Please design the cross member for a robot's stand. Four legs, 180 mm square tubes with 6 mm walls and 12 mm corner radii, stand in a square. Facing sides are 520 mm apart, and each offers a flat 156 mm wide. One member joins each pair of neighbouring legs at two levels, and the same piece should serve at both.

The lower ones are centred 640 mm above the floor. The upper ones also support the top plate, whose underside is at 1,270 mm. Above two of them a foot of the robot stands on that plate and bears on the member's middle 380 mm, with up to 50 kN when the arm stops hard. The hall is hosed down. We need 4,000 a year.

The member is a short beam between two flats, so square tube sawn to 520 mm does the job, in S235 that welds easily to the legs. A 150 mm side fits on the 156 mm flat and gives the top plate a broad rest.

Taken as freely supported, the beam sees 25 kN × (260 − 95) mm = 4.1 kN m. With a 6 mm wall that gives about 28 MPa at mid-length, where the section is weakest.

The weak point is an 8 mm hole in the underside. Once both ends are welded all round, the tube would be closed; the hole lets hot air out while the last seam is made. Even at three times the mean stress, its edge stays near 85 MPa. Only one wall is drilled, and the hole faces down so that water does not stand in it. Paint follows once the stand is welded.

The part in build123d (millimetres):

```python
"""Pedestal beam."""

import math
from collections import namedtuple
from build123d import *

X, Y, Z = Vector(1, 0, 0), Vector(0, 1, 0), Vector(0, 0, 1)
Holes = namedtuple("Holes", "mouths out d depth kind")


def polar(r, angle, centre=(0, 0)):
    return centre[0] + r * math.cos(math.radians(angle)), centre[1] + r * math.sin(math.radians(angle))


def grid(us, vs):
    return [(u, v) for u in us for v in vs]


def both(*values):
    return [s * v for v in values for s in (-1, 1)]


PITCH = {3: 0.5, 4: 0.7, 5: 0.8, 6: 1, 8: 1.25, 10: 1.5, 12: 1.75, 16: 2, 20: 1.5, 24: 3}  # coarse, but for M20, which is fine
CLEAR = {3: 3.4, 4: 4.5, 5: 5.5, 6: 6.6, 8: 9, 10: 11, 12: 13.5, 16: 17.5, 24: 26}
LEAD_IN = 1
DRILL_POINT, JIG_POINT = 140, 118
PEDESTAL_HIGH = 1300
TOP_THICK = 30
LEG, BEAM, PEDESTAL_WALL, LEG_AT = 180, 150, 6, 350
FOOT_THICK = 20
DOG = 45
DOG_LONG = 305
DOG_HEEL = 25
DOG_PIN = (20, 100)
MAST = 60
MAST_WALL = 4
MAST_FROM = -185
MAST_TO = 275
MAST_SCREWS, MAST_HOLES = (-168, -138), (15, 95)
BAR, BAR_WALL = 30, 2
TRUSS_Y, TRUSS_END, TRUSS_UNDER, TRUSS_TOP, TRUSS_KNEE, TRUSS_SLOPE, POST_X = 275, 610, -285, 45, -57, 36, 190
TRUSS_RIDGE = TRUSS_END - (TRUSS_TOP - TRUSS_KNEE) / math.tan(math.radians(TRUSS_SLOPE))
ADAPTER_SCREWS = grid(both(POST_X), both(30, 95))
RAIL_Y = 110
RAIL_END = 575
RAIL_SCREWS = (505, 532, 559)
HEAD = (215, 340, 35)
HEAD_PITCH = 375
HEAD_WALL = 24
HOOK_Z = -135
RAM_Z = -185
EJECTOR_SCREWS = (-28, -62)
ISLAND_X = 370
ISLAND_SCREWS = both(50)
BLOCK_SCREWS = both(22)
HEAD_SCREWS = grid(both((HEAD[0] - HEAD_WALL) / 2), both(RAIL_Y))


def turned(profile):
    """A closed profile of (diameter, z) revolved about z."""
    return Solid.revolve(Face(Wire.make_polygon([(d / 2, 0, z) for d, z in profile])), 360, Axis.Z)


def drilled_to(h):
    """The drill that a hole takes, and the depth of its full diameter."""
    if h.kind.startswith("tap"):
        return round(h.d - PITCH[h.d], 2), h.depth + (3 * PITCH[h.d] if h.kind == "tap" else 0)
    return (h.d - 0.3, h.depth + 2) if h.kind == "ream" else (h.d, h.depth)


def cut_holes(*patterns):
    """Cuts patterns of holes in the piece that is being built."""
    for h in patterns:
        wall = [(h.d + 2 * LEAD_IN, 0), (h.d, -LEAD_IN)] if h.kind == "seat" else [(h.d, 0)]
        wall.append((h.d, -h.depth))
        d, deep = drilled_to(h)
        if h.kind in ("tap", "ream"):
            wall += [(d, -h.depth), (d, -deep)]
        point = d / 2 / math.tan(math.radians((JIG_POINT if h.kind in ("blind", "dowel") else DRILL_POINT) / 2)) if h.kind in ("tap", "ream", "blind", "dowel") else 0
        tool = turned([(0, 0), *wall, (0, -deep - point)])
        add([Plane(mouth, z_dir=h.out).location * tool for mouth in h.mouths], mode=Mode.SUBTRACT)


Sawn = namedtuple("Sawn", "side wall long mitres holes", defaults=[(0, 0), ()])
KNEE_MITRE, RIDGE_MITRE = (90 - TRUSS_SLOPE) / 2, TRUSS_SLOPE / 2
KNEE = (TRUSS_END - BAR / 2, TRUSS_KNEE - BAR / 2 * math.tan(math.radians(KNEE_MITRE)))
RIDGE = (TRUSS_RIDGE - BAR / 2 * math.tan(math.radians(RIDGE_MITRE)), TRUSS_TOP - BAR / 2)
POST_FROM, TRUSS_GAP = TRUSS_UNDER + BAR, 2 * TRUSS_Y - BAR


def across(xs, out, side, d, depth=None, kind="drill"):
    return Holes([tuple(X * x + out * side / 2) for x in xs], out, d, depth or side, kind)


def inside_screws(xs, out, side, wall, d, access):
    """Holes for screws that clamp one wall of a tube; their heads pass through the wall opposite."""
    return [across(xs, out, side, CLEAR[d], wall), across(xs, -out, side, access, wall)]


SAWN = {
    "Pedestal leg": Sawn(LEG, PEDESTAL_WALL, PEDESTAL_HIGH - TOP_THICK - FOOT_THICK),
    "Pedestal beam": Sawn(BEAM, PEDESTAL_WALL, 2 * LEG_AT - LEG, holes=[across([LEG_AT - LEG / 2], -Z, BEAM, 8, PEDESTAL_WALL)]),
    "Hose mast": Sawn(MAST, MAST_WALL, MAST_TO - MAST_FROM, holes=[*inside_screws([y - MAST_FROM for y in MAST_SCREWS], Y, MAST, MAST_WALL, 10, 18), across([y - MAST_FROM for y in MAST_HOLES], -Z, MAST, 11, MAST_WALL)]),
    "Stop dog": Sawn(DOG, 0, DOG_LONG, holes=[across([DOG_HEEL], Z, DOG, DOG_PIN[0] + 0.25)]),
    "Bottom chord": Sawn(BAR, BAR_WALL, 2 * TRUSS_END),
    "End post": Sawn(BAR, BAR_WALL, KNEE[1] - POST_FROM, (0, -KNEE_MITRE), inside_screws([HOOK_Z + z - POST_FROM for z in BLOCK_SCREWS], Y, BAR, BAR_WALL, 6, 11)),
    "Sloping chord": Sawn(BAR, BAR_WALL, math.dist(KNEE, RIDGE), (KNEE_MITRE, -RIDGE_MITRE)),
    "Top chord": Sawn(BAR, BAR_WALL, 2 * RIDGE[0], (RIDGE_MITRE, -RIDGE_MITRE), inside_screws([RIDGE[0] - ISLAND_X + x for x in ISLAND_SCREWS], -Z, BAR, BAR_WALL, 6, 11)),
    "Inner post": Sawn(BAR, BAR_WALL, TRUSS_TOP - BAR - POST_FROM, holes=[*inside_screws([z - POST_FROM for z in EJECTOR_SCREWS], Z, BAR, BAR_WALL, 6, 11), across([RAM_Z - POST_FROM], Z, BAR, 12.1)]),
    "Cross tube": Sawn(BAR, BAR_WALL, TRUSS_GAP, holes=[across([30], -Z, BAR, 4, BAR_WALL)]),
    "Cross bar": Sawn(BAR, 0, TRUSS_GAP, holes=[across([TRUSS_GAP / 2 + y for x, y in ADAPTER_SCREWS if x > 0], -Z, BAR, 8, 18, "tap")]),
    "Head rail": Sawn(BAR, 0, 2 * RAIL_END, holes=[across([RAIL_END + x for x in both(*RAIL_SCREWS)], -Z, BAR, 8, 19, "tap"),
                                                   across([RAIL_END + k * HEAD_PITCH + x for k in (-1, 0, 1) for x, y in HEAD_SCREWS if y > 0], Z, BAR, 7)])}
name = "Pedestal beam"

bar = SAWN[name]
with BuildPart() as part:
    with BuildSketch(Plane.YZ.offset(-bar.side)):
        if bar.wall:
            RectangleRounded(bar.side, bar.side, 2 * bar.wall)
            RectangleRounded(bar.side - 2 * bar.wall, bar.side - 2 * bar.wall, bar.wall, mode=Mode.SUBTRACT)
        else:
            Rectangle(bar.side, bar.side)
    extrude(amount=bar.long + 2 * bar.side)
    split(bisect_by=Plane((0, 0, 0), z_dir=(*polar(1, -bar.mitres[0]), 0)))
    split(bisect_by=Plane((bar.long, 0, 0), z_dir=(*polar(-1, -bar.mitres[1]), 0)))
    cut_holes(*bar.holes)

result = part.part
```
